A tow robot's upper cover hides its electronics and lifts off for service; 150 a year, without hardened moulds. The datum is the floor under mid-axle. It meets a lower skirt at height 187, from 335 mm ahead, and ends about 200 mm behind. It must clear 344 mm wheels, centred at height 172, with outer faces at ±300. Standing staff read a display with a 190 × 100 mm back plate, between four 19 mm buttons. A 284 × 128 mm bezel on the cover's outside carries the display, and is held by the buttons and by two M3 screws from inside, at ±125. Two 16 mm stop buttons go on top at ±191, 118 ahead. Cameras look out at height 230 in front and 370 behind, and a 132 × 15 mm light shines from each front corner. Two scanners with 60 mm square flanges, 52 mm ahead and behind, stand on the frame and mustn't be touched. A rear lip offers M5 threads at ±60 and ±140, height 330. The cover's front snaps on four ball studs on the frame, at ±180, 287 ahead, and ±202, 270 ahead, with sockets in bosses that are bonded inside it. The coupler swings through 420 mm of width, up to height 285, at the rear.

At 150 a year a large shell without a hardened mould means vacuum forming: ABS over a male tool. The draw about doubles the sheet's area, so a 3 mm wall takes 6 mm sheet. The upright walls lean in by 1.2 degrees to release, and the main edges have 15 mm radii so that the sheet doesn't thin out there.

The sides flare into arches with a 184 mm lip radius outside, which leaves about 9 mm between the wall and the tyres, and reach ±297. The display's face leans back 45 degrees toward a standing reader.

Openings are placed for the router. The display's is cut from above, 196 × 80 mm in plan, and the cameras' and lights' from front and rear. The scanners' openings are 62 mm square, so a flexing hood leaves 1 mm round each flange.

Behind the wheels the hood ends at height 260, and a 440 mm wide gate rises to 297 for the coupler. Four holes of 5.5 mm in the rear wall match the lip's threads.

The part in build123d (millimetres):

```python
"""Hood."""

import functools
import math
from build123d import *

WIDTH = 600
NOSE_Y, REAR_Y = -335, 200
SEAM_Z = 187
ROOF_Z = 445
HOOD_TAIL_Z = 260  # the hood ends here behind the wheels
HOOD_GATE = (440, 37, 12, 26)  # width, height, corner and depth of the cut-out that clears the coupler when it is raised and swung
WALL = 3  # formed ABS
DRAFT = 1.2  # of the hood's upright walls
NOSE_FLAT = 100  # half width of the flat nose
PLAN_ARCS = ((80, 24), (330, 18), (80, 46), (2000, 10))  # radius and turn of each arc from the nose to the rear
REAR_R, EDGE_R = 40, 15
BROW_Z, BROW_TILT = 279, 45  # the screen's face leaves the nose here
ARCH_X, ARCH_R = 297, 184  # lip of the wheel arch
FLARE_TILT, FLARE_BLEND, FLARE_ROOT_R = 25, 50, 216
PLINTH_BASE, PLINTH_TOP, PLINTH_Z = (170, 236), (90, 180), 461
PLINTH_R = 8
WINDOW_W = 88
WINDOW_H = 23
WINDOW_Z = 230
REAR_WINDOW_Z = 370  # docking camera
LIGHT_X, LIGHT_W, LIGHT_H, LIGHT_Z, LIGHT_R = 156, 132, 15, 219.5, 4
LIGHT_OPENING = (LIGHT_W + 0.6, LIGHT_H + 0.6, LIGHT_R + 0.3)
BEZEL_UP = 118
DISPLAY_W = 190
DISPLAY_H = 100
DISPLAY_GAP = 3
DISPLAY_OPENING = (DISPLAY_W + 2 * DISPLAY_GAP, 80, 6)  # seen from above
BEZEL_SCREWS = ((-125, 0), (125, 0))
BUTTONS = [(x, y) for x in (-115, 115) for y in (-32.5, 32.5)]
BUTTON_HOLE, STOP_HOLE = 19.2, 16.2  # standard 19 and 16 mm panel holes
STOPS = ((-191, -118), (191, -118))
ROOF_SCANNERS = ((0, -52), (0, 52))
SCANNER_FLANGE = 60
SCANNER_OPENING = (SCANNER_FLANGE + 2, SCANNER_FLANGE + 2, 6)  # the roof scanners stand on a mast from the frame, and the hood only goes round them
HOOD_SCREW_X, HOOD_SCREW_Z = (-140, -60, 60, 140), 330  # in the rear wall
TYRE_R = 172
AXLE_Z = TYRE_R
CLEAR = {3: 3.4, 4: 4.5, 5: 5.5, 6: 6.6, 8: 9, 10: 11}
LEFT = (1, 0, 0)
RIGHT = (-1, 0, 0)
UP = (0, 0, 1)
HANGING = (Align.CENTER, Align.CENTER, Align.MAX)
SIDES = (1, -1)


def sin(degrees):
    return math.sin(math.radians(degrees))


def cos(degrees):
    return math.cos(math.radians(degrees))


def tan(degrees):
    return math.tan(math.radians(degrees))


def drafted(z):
    """How far the hood's wall has leant in at that height."""
    return (z - SEAM_Z) * tan(DRAFT)


def rear_plane(z):
    return Plane((0, REAR_Y - drafted(z), z), RIGHT, (0, cos(DRAFT), sin(DRAFT)))


BROW = Plane((0, NOSE_Y + BEZEL_UP * cos(BROW_TILT), BROW_Z + BEZEL_UP * sin(BROW_TILT)), LEFT, (0, -sin(BROW_TILT), cos(BROW_TILT)))


def both(points):
    """The points and their mirror images across the centre plane."""
    return [(side * x, y) for side in SIDES for x, y in points]


@functools.cache
def plan(inset):
    """The body's outline at the seam, drawn in by inset."""
    with BuildSketch() as outline:
        with BuildLine():
            edge = Line((0, NOSE_Y + inset), (NOSE_FLAT, NOSE_Y + inset))
            for radius, turn in PLAN_ARCS:
                edge = JernArc(edge @ 1, edge % 1, radius - inset, turn)
            heading = sum(turn for _, turn in PLAN_ARCS)
            run = (REAR_Y - inset - (edge @ 1).Y - (REAR_R - inset) * (1 + cos(heading))) / sin(heading)
            edge = Line(edge @ 1, edge @ 1 + (edge % 1) * run)
            edge = JernArc(edge @ 1, edge % 1, REAR_R - inset, 180 - heading)
            Line(edge @ 1, (0, REAR_Y - inset))
            mirror(about=Plane.YZ)
        make_face()
    return outline.sketch


@functools.cache
def hood_form(inset, foot, reach):
    """The hood as a solid, drawn in by inset, from the height foot up, with its arches out to reach."""
    lip = ARCH_R - (reach - ARCH_X) * tan(FLARE_TILT) - inset / cos(FLARE_TILT)
    root = reach - (FLARE_ROOT_R - inset - lip) / tan(FLARE_TILT)
    run_in = [2 * inset * math.tan(math.atan2(PLINTH_Z - ROOF_Z, (base - top) / 2) / 2) for base, top in zip(PLINTH_BASE, PLINTH_TOP)]
    with BuildPart() as form:
        extrude(Pos(0, 0, AXLE_Z) * plan(inset + drafted(AXLE_Z)), amount=ROOF_Z - inset - AXLE_Z, taper=DRAFT)
        split(bisect_by=BROW.offset(-inset), keep=Keep.BOTTOM)
        fillet(set(form.faces().filter_by(BROW)[0].edges() + form.faces().sort_by(Axis.Z)[-1].edges()), EDGE_R - inset)
        with BuildSketch(Plane.XY.offset(AXLE_Z)) as flare:
            Polygon((-reach, 0), (reach, 0), (reach, lip), (root, FLARE_ROOT_R - inset), (-root, FLARE_ROOT_R - inset), (-reach, lip), align=None)
            fillet(flare.vertices().group_by(Axis.Y)[-1], FLARE_BLEND - inset)
        revolve(axis=Axis((0, 0, AXLE_Z), LEFT), revolution_arc=180)
        split(bisect_by=Plane.XY.offset(AXLE_Z + 2), keep=Keep.TOP)
        roots = [e for cone in form.faces().filter_by(GeomType.CONE).sort_by(lambda face: abs(face.center().X))[-2:] for e in cone.edges()]
        fillet([e for e in roots if e.geom_type == GeomType.BSPLINE and e.center().Y < 0 and e.center().Z > SEAM_Z], FLARE_BLEND + inset)
        split(bisect_by=Plane.XY.offset(foot), keep=Keep.TOP)
        for z, size in ((ROOF_Z, PLINTH_BASE), (PLINTH_Z, PLINTH_TOP)):
            with BuildSketch(Plane.XY.offset(z - inset)):
                RectangleRounded(size[0] - run_in[0], size[1] - run_in[1], PLINTH_R - run_in[0] / 2)
        loft()
    return form.part


def hood_room():
    return hood_form(WALL, SEAM_Z - 8, ARCH_X + 8)


with BuildPart() as hood:
    add(hood_form(0, SEAM_Z, ARCH_X))
    add(hood_room(), mode=Mode.SUBTRACT)
    with Locations((0, REAR_Y, HOOD_TAIL_Z)):
        Box(WIDTH + 20, 2 * REAR_Y, HOOD_TAIL_Z, align=HANGING, mode=Mode.SUBTRACT)
    with BuildSketch(Plane(BROW.origin, LEFT, UP)):
        RectangleRounded(*DISPLAY_OPENING)
    extrude(amount=DISPLAY_H / 2, both=True, mode=Mode.SUBTRACT)
    with BuildSketch(BROW):
        for places, d in ((BUTTONS, BUTTON_HOLE), (BEZEL_SCREWS, CLEAR[3])):
            with Locations(*places):
                Circle(d / 2)
    extrude(amount=2 * WALL, both=True, mode=Mode.SUBTRACT)
    with BuildSketch(Plane.XZ.offset(-NOSE_Y)):
        with Locations((0, WINDOW_Z)):
            SlotOverall(WINDOW_W, WINDOW_H)
        with Locations(*both([(LIGHT_X, LIGHT_Z)])):
            RectangleRounded(*LIGHT_OPENING)
    extrude(amount=-85, mode=Mode.SUBTRACT)
    with BuildSketch(Plane.XZ.offset(-REAR_Y)):
        with Locations((0, REAR_WINDOW_Z)):
            SlotOverall(WINDOW_W, WINDOW_H)
        with Locations((0, HOOD_TAIL_Z)):
            RectangleRounded(HOOD_GATE[0], 2 * HOOD_GATE[1], HOOD_GATE[2])
    extrude(amount=HOOD_GATE[3], mode=Mode.SUBTRACT)
    with BuildSketch(rear_plane(HOOD_SCREW_Z)):
        with Locations(*[(x, 0) for x in HOOD_SCREW_X]):
            Circle(CLEAR[5] / 2)
    extrude(amount=2 * WALL, both=True, mode=Mode.SUBTRACT)
    with BuildSketch(Plane.XY.offset(ROOF_Z - 2 * WALL)):
        with Locations(*STOPS):
            Circle(STOP_HOLE / 2)
        with Locations(*ROOF_SCANNERS):
            RectangleRounded(*SCANNER_OPENING)
    extrude(amount=30, mode=Mode.SUBTRACT)

result = hood.part
```
